This fastener joins two building blocks face to face, at 107 places in one toy truck. The datum is the plane between the blocks.

- Each block is 7.8 mm thick, its middle 4 mm from the datum.
- Holes: 4.9 mm at the narrowest, opening slightly both ways, with a counterbore 6.1 mm across and 0.8 mm deep in both faces. The edge holes of hollow pieces, such as the panels, have only the outer counterbore: they narrow to 4.9 mm at an inner face about 7 mm from the datum, with room for the pin's end behind it.
- The blocks must close up on each other, and nothing may stand more than 8 mm from the datum, because another block may lie there.
- A child of eight pushes it in and pulls it out by hand, many times: under 20 N.
- The 0.6 kg truck may be picked up by any one block, so 6 N must not part a joint.
- Joined beams should turn stiffly, without flopping.
- 5.35 million a year.

Both ends do the same job, so the pin is symmetrical. A collar 5.9 mm across and 1.5 mm thick hides in the two facing counterbores and stops the pin halfway.

Each shank is 4.8 mm, free in its hole. Two ribs, 4.98 mm across, give the stiff turning. Lips of 5.3 mm open out in the far counterbore, or behind a hollow piece's inner face, and they slope on both sides, so the pin also pulls out. I expect about 13 N in and 15 N out, to be tested.

A 1.6 mm slit, 5.5 mm deep, lets the lips close by 0.2 mm a side. Over 5 mm of free prong that strains the material by roughly 2 %. Acetal takes this again and again, which is why the pin is not ABS. A 3 mm bore keeps the walls at 0.9 mm.

At this volume the tool has 32 cavities, with the pins lying in the parting. The gate is on one of two flats on the collar, 5.1 mm across, so its stub stays inside the counterbore.

The model, in build123d:

```python
"""Pin."""

import math
from functools import cache
from build123d import *

PITCH = 8
CBORE = 6.1
CDEEP = 0.8
PIN, PIN_WALL, COLLAR = 4.8, 0.9, 5.9  # a pin's shank is 0.1 free in its hole
PIN_RIB, RIB_W, PIN_SLOT = 4.98, 2, 6.4  # its two friction ribs, which slide at 7 N; the slot that lets them give in a long pin's middle
PIN_LIP, LIP_W, PIN_SLIT, PIN_PRONG = 5.3, 2, 1.6, 5.6  # its snap lips and their prongs: 13 N in, 15 N out
DRAFT = 0.6
SLOPE = math.tan(math.radians(DRAFT))
GATE_WELL = 0.5  # the room for a gate's vestige, where another piece lies or runs close by
COLLAR_FLATS = CBORE - 2 * GATE_WELL  # across a pin's collar, which is gated on one of them


def turned(*outline):
    """A solid of revolution about Z from (radius, z) corners."""
    with BuildPart() as solid:
        with BuildSketch(Plane.XZ):
            Polygon(*outline, align=None)
        revolve(axis=Axis.Z)
    return solid.part


def post(d, start, end):
    """A round post or hole along Z that is d across at start and has draft toward end."""
    return turned((0, start), (d / 2, start), (d / 2 - abs(end - start) * SLOPE, end), (0, end))


@cache
def collar_flats():
    with BuildPart() as flats:
        with GridLocations(0, COLLAR_FLATS + 1, 1, 2):
            Box(2, 1, COLLAR)
    return flats.part


@cache
def shank(length, rib=PIN_RIB, rib_w=RIB_W, over_lips=PIN_LIP, prong=PIN_PRONG):
    """Half a collar and a slit shank along +X. Only its ribs and lips touch the hole; the lips have a ramp each way, so that it pulls out again."""
    r, tip, lip, waist = PIN / 2, length - 0.1, length - CDEEP - 0.08, length - PITCH / 2
    with BuildPart() as part:
        add(turned((0, lip), (r, lip), (over_lips / 2, lip + 0.3), (r - 0.1, tip), (0, tip)), rotation=(0, 90, 0))
        Box(2 * length, PITCH, LIP_W, mode=Mode.INTERSECT)
        add(turned((0, 0), (rib / 2, 0), (rib / 2, waist + 0.3), (r - 0.05, waist + 1.2), (0, waist + 1.2)), rotation=(0, 90, 0))
        Box(2 * length, PITCH, rib_w, mode=Mode.INTERSECT)
        add(turned((0, 0), (COLLAR / 2, 0), (COLLAR / 2, 0.75), (r, 0.75), (r, lip + 0.3), (r - 0.15, tip), (0, tip)), rotation=(0, 90, 0))
        add(collar_flats(), mode=Mode.SUBTRACT)
        add(post(PIN - 2 * PIN_WALL, length, 0), rotation=(0, 90, 0), mode=Mode.SUBTRACT)
        with Locations((length, 0, 0)):
            Box(2 * prong, PIN_SLIT, PITCH, mode=Mode.SUBTRACT)
        if length > PITCH:
            with Locations((PITCH / 2 + 0.4, 0, 0)):
                Box(PIN_SLOT, PIN_SLIT, PITCH, mode=Mode.SUBTRACT)
    return part.part


with BuildPart() as pin:
    add(shank(PITCH), rotation=(0, 0, 180))
    add(shank(PITCH))

result = pin.part
```
